Each of the four arms on a tracked quadcopter holds a rotor motor at its tip and, hanging below that, one corner of a track. Take the M3 pillar screw at the root as datum. Two plates clamp the root there and with M3 bolts 16 mm along, 6 mm to either side; 2.5 mm dowels, fixed in the arm 5 and 18 mm along, locate it. The rotor axis is 91.8 mm along, with M3 holes at ±9.5 and ±8 mm on a cross turned 60.6° from the arm, and a 6.45 mm pilot enters from below. The rotor lifts 10 N. In a roll-over 45 N pushes the track sideways, 89 mm above the arm. Three 1.6 mm leads lie along the top and are tied down at 58 mm. We build twenty a year, and one spare should fit any corner.

Flight hardly loads this arm; the roll-over does. 45 N at 89 mm is 4.0 N·m, which at the arm's angle makes 3.5 N·m of bending and 2.0 N·m of twist.

The section is 16 × 4 mm with 8 mm wide slots down the middle, so 8 × 4² / 6 = 21.3 mm³ is left and the bending stress is 164 MPa. With the twist on top, 6061 would have too little in hand, so the arm is 7075-T6. Thrust alone gives about 25 MPa there.

The blank is laser-cut from 4 mm sheet. Its holes are drilled in a jig, and those for pilot and dowels are reamed, the latter to 2.48 mm so the dowels press in. The root widens to 20 mm round the bolts and the tip to a 28 mm pad under the motor. The slots stop either side of 58 mm, which leaves a web under the tie. Nothing is countersunk, so the arm turns over to serve the other diagonal.

The part in OpenSCAD (millimetres):

```openscad
// Arm. Along +x from the pillar's screw; turned over, it serves the other diagonal.

$fn = 96;

M3_CLEAR = 3.2;
STATION_X = 75;  // rotor's axis, lengthwise from the craft's middle, as is the pillar's place below
TRACK_Y = 100;  // rotor's axis, sideways from the craft's middle
ARM_T = 4;
MID_PILLAR = [30, 20];
ARM_ANGLE = atan2(TRACK_Y - MID_PILLAR[1], STATION_X - MID_PILLAR[0]);
ARM_L = norm([STATION_X, TRACK_Y] - MID_PILLAR);
ARM_W = 16;
ARM_ROOT_D = 12;
ARM_ROOT_W = 20;
ARM_PAD_D = 28;
ARM_PILOT_HOLE = 6.5;
ARM_BOLT_AT = 16;
ARM_BOLT_OFF = 6;
ARM_TIE_AT = 58;
ARM_SLOT_W = 8;
ARM_SLOTS = [[24, ARM_TIE_AT - 2], [ARM_TIE_AT + 2, 81]];  // from and to
DOWEL_D = 2.5;
DOWEL_FIT = 0.02;
DOWELS_AT = [5, 18];
MOTOR_HOLES = [[-9.5, 0], [0, -8], [9.5, 0], [0, 8]];  // the 16 x 19 standard cross

EDGE_R = 10;
ROOT_R = 3;

neck = ARM_BOLT_AT + 22;
wide_from = ARM_BOLT_AT - 3;
wide_to = ARM_BOLT_AT + 5;
rise = atan2((ARM_ROOT_W - ARM_ROOT_D) / 2, wide_from);
fall = atan2((ARM_ROOT_W - ARM_W) / 2, neck - wide_to);

// Directions from the root's and the pad's centres to those of the fillets beside them
root_reach = (ARM_ROOT_D / 2) + ROOT_R;
root_turn = 90 + rise - acos((ARM_ROOT_D / 2 * cos(rise) + ROOT_R) / root_reach);
pad_reach = ARM_PAD_D / 2 + EDGE_R;
pad_turn = 180 - asin((ARM_W / 2 + EDGE_R) / pad_reach);

// Points of an arc; first = 1 leaves out the point shared with the arc before
function arc(centre, r, from, to, first = 0) =
    let (n = ceil(abs(to - from) * $fn / 360))
    [for (i = [first : n])
        let (a = from + (to - from) * i / n)
        centre + r * [cos(a), sin(a)]];

// The +y edge, from the root's end to the pad's
edge = concat(
    arc([0, 0], ARM_ROOT_D / 2, 180, root_turn),
    arc(root_reach * [cos(root_turn), sin(root_turn)], ROOT_R,
        root_turn + 180, 270 + rise, first = 1),
    arc([wide_from + EDGE_R * tan(rise / 2), ARM_ROOT_W / 2 - EDGE_R], EDGE_R, 90 + rise, 90),
    arc([wide_to - EDGE_R * tan(fall / 2), ARM_ROOT_W / 2 - EDGE_R], EDGE_R, 90, 90 - fall),
    arc([neck + EDGE_R * tan(fall / 2), ARM_W / 2 + EDGE_R], EDGE_R, 270 - fall, 270),
    arc([ARM_L, 0] + pad_reach * [cos(pad_turn), sin(pad_turn)], EDGE_R,
        270, pad_turn + 180),
    arc([ARM_L, 0], ARM_PAD_D / 2, pad_turn, 0, first = 1)
);

module outline() {
    polygon(concat(
        edge,
        [for (i = [len(edge) - 2 : -1 : 1]) [edge[i][0], -edge[i][1]]]
    ));
}

module slot(start, end) {
    hull()
        for (x = [start + ARM_SLOT_W / 2, end - ARM_SLOT_W / 2])
            translate([x, 0]) circle(d = ARM_SLOT_W);
}

linear_extrude(ARM_T)
    difference() {
        outline();
        for (at = [[0, 0], [ARM_BOLT_AT, -ARM_BOLT_OFF], [ARM_BOLT_AT, ARM_BOLT_OFF]])
            translate(at) circle(d = M3_CLEAR);
        for (along = DOWELS_AT)
            translate([along, 0]) circle(d = DOWEL_D - DOWEL_FIT);
        for (s = ARM_SLOTS)
            slot(s[0], s[1]);
        translate([ARM_L, 0]) rotate(-ARM_ANGLE) {
            circle(d = ARM_PILOT_HOLE);
            for (at = MOTOR_HOLES)
                translate(at) circle(d = M3_CLEAR);
        }
    }
```
